A robot stands on four legs of 100 mm square steel tube, each welded to a 12 mm foot plate that is bolted to the floor. The foot needs stiffening between leg and plate.

- The plate runs 160 mm out from the leg's face.
- Two 18 mm anchor holes lie on its centre line, 55 and 115 mm from that face. A socket wrench must reach both nuts.
- The leg's face is flat for 42 mm either side of the centre line and free upward.
- Braking with full load can lift or press one foot with about 12 kN at the outer anchor. Two stiffeners share it.
- Leg and plate are S235, and the whole stand is welded and painted.
- 4000 a year.

Each stiffener takes 6 kN at 115 mm, or 690 N·m. A flat triangle standing on edge suits that, and S235 welds to its neighbours without trouble. Laser cutting from 10 mm plate gives the finished outline in one step, with no bend and no hole.

It is 150 long, so it passes the outer anchor and ends 10 mm short of the plate's edge. It is 185 high on the leg and touches it over the upper 175. There the section modulus is 10 x 175² / 6 = 51,000 mm³, and the stress 14 MPa. The size therefore serves stiffness, and spreads the load over a long piece of the thin tube wall.

Both tips are cut off at 12 mm, because a sharp point would melt away under the arc. At 10 mm thick, two of them fit on the leg's flat with the anchors and a socket between them.

The inner corner is cut off too, 10 mm along each edge. The weld between leg and plate, a fillet of about 5 mm, runs through it, so a square corner would ride on the bead and stand some 2.5 mm off both faces. The cut passes the bead with 3.5 mm to spare.

CAD program (CadQuery, mm):

```python
"""Foot gusset."""

import cadquery as cq

GUSSET_PLATE = 10
FOOT_GUSSET = (150, 185)
GUSSET_NOSE = 12
WELD_RELIEF = 10  # cut off the inner corner, where the weld between leg and foot plate runs


def gusset_outline(length, height):
    return [(WELD_RELIEF, 0), (length, 0), (length, GUSSET_NOSE), (GUSSET_NOSE, height), (0, height), (0, WELD_RELIEF)]


result = cq.Workplane("XY").polyline(gusset_outline(*FOOT_GUSSET)).close().extrude(GUSSET_PLATE)
```
